- Soft edge behind a robot vacuum's brush roller: it catches dirt that the roller throws back and leads it up into the suction mouth.
- It sits on a hard ABS guard, along the rear edge of the guard's mouth, which is 158.5 mm long.
- Datum: that edge, on the guard's flat underside. In use the floor lies 1.8 mm below, parallel within 1°.
- The roller's axis lies 11 mm ahead and 17.5 mm above; its bristles reach a radius of 19.8 mm and must not touch the lip.
- Behind the edge, the underside is free for 15 mm.
- It rubs over joints and grit, and must give way without scratching floors.
- One per robot, 100,000 a year.

A hard edge close enough to catch fine dirt would scratch the floor, so the lip is TPE. It is moulded straight on to the ABS guard, which saves glue and a fitting step along 158 mm.

Its heel is 0.8 mm thick and reaches about 5 mm back under the guard, to give the bond area. From there the section runs forward past the mouth's edge and down to a thin tip, 1.6 mm below the guard. That leaves 0.2 mm over a flat floor, so the lip clears smooth floors without constant drag and bends over joints.

The upper side slopes from the tip up to the guard, so that dirt slides on into the mouth. It stays about 0.5 mm from the bristles.

The heel's rear edge has notches 1 mm deep and 1.2 mm wide, every 3 mm.

The model, in FreeCAD:

```python
"""Scraper lip. x points forward, y to the robot's left, z up. The guard is drawn lifted and tilted: the mouth's rear edge lies at x = -24.4, z = 7.0,
and the underside rises 4.4 degrees toward the rear. So z = 0 is not the floor that lies 1.8 below that edge in use."""

import math
import FreeCAD as App
import Part
from FreeCAD import Vector

BELLY = 10
GUARD_Z = 5.9
MOUTH_X = (-24.4, 9.3)
MOUTH_Y = (-76.5, 82)
CREASE_X, GUARD_RISE, LIP_X, LIP_Z = -10, 4.4, (-29.6, -22.3), 5.3  # behind its crease the guard rises by so many degrees
LIP_TOOTH_PITCH = 3


def sole(x, lift=0):
    """A point of the guard's underside, behind its crease."""
    return Vector(x, MOUTH_Y[0], GUARD_Z + lift + (CREASE_X - x) * math.tan(math.radians(GUARD_RISE)))


heel, tip = LIP_X
corners = [
    sole(heel),
    sole(MOUTH_X[0] + 0.7),
    Vector(tip, MOUTH_Y[0], LIP_Z + 0.3),
    Vector(tip - 0.6, MOUTH_Y[0], LIP_Z),
    sole(heel + 0.1, -0.8),
]
profile = Part.Face(Part.makePolygon(corners + corners[:1]))
lip = profile.extrude(Vector(0, MOUTH_Y[1] - MOUTH_Y[0], 0))

teeth_y = [MOUTH_Y[0] + LIP_TOOTH_PITCH * k for k in range(1, round((MOUTH_Y[1] - MOUTH_Y[0]) / LIP_TOOTH_PITCH))]
gaps = [Part.makeBox(2, 1.2, BELLY - LIP_Z, Vector(heel - 1, y - 0.6, LIP_Z)) for y in teeth_y]

result = lip.cut(gaps)
Part.show(result)
```
